A gripper jaw is an angle of two steel plates: a level one 10 mm thick and an upright one 15 mm thick that hangs from its outer end. Design the stiffener for the inside corner. There are two in each jaw and two jaws, so 800 a year.

Measure from the inside corner. The level plate runs 218 mm inward, and the upright one 262 mm down. The tyre pushes the upright plate outward with 1,680 N per jaw, 163 mm below the corner, and two stiffeners share it. The tyre's upper side wall lies 80 mm below the corner, and the holders of the grip rollers begin 64 mm below it. Both must stay clear. The jaw is welded and then painted.

Each stiffener takes half of 1,680 N x 0.163 m, which is 137 N m. Depth is limited by the roller holders, so I stop 54 mm below the corner and leave 10 mm there, and 26 mm over the tyre.

With 10 mm plate, the section along the upright is 10 x 54² / 6 = 4,860 mm³, and the stress 28 MPa if the stiffener carried everything alone. S235 has ample reserve for that and welds well to both plates.

Along the level plate it runs 176 mm, so the moment spreads over most of that plate's length. The lower edge stays level for 117 mm and then slopes up, which drops metal that does little. The tip keeps a 4 mm flat end, because a knife edge would burn away under the arc.

It is laser-cut and tumbled, with no further machining.

The part in CadQuery (millimetres):

```python
"""Jaw gusset."""

import cadquery as cq

JAW_TOP_T = 10
GUSSET_L, GUSSET_TOE, GUSSET_H = 176, 117, 54

result = (
    cq.Workplane("XY")
    .polyline([(0, 0), (0, -GUSSET_H), (-GUSSET_TOE, -GUSSET_H), (-GUSSET_L, -4), (-GUSSET_L, 0)])
    .close()
    .extrude(JAW_TOP_T)
)
```
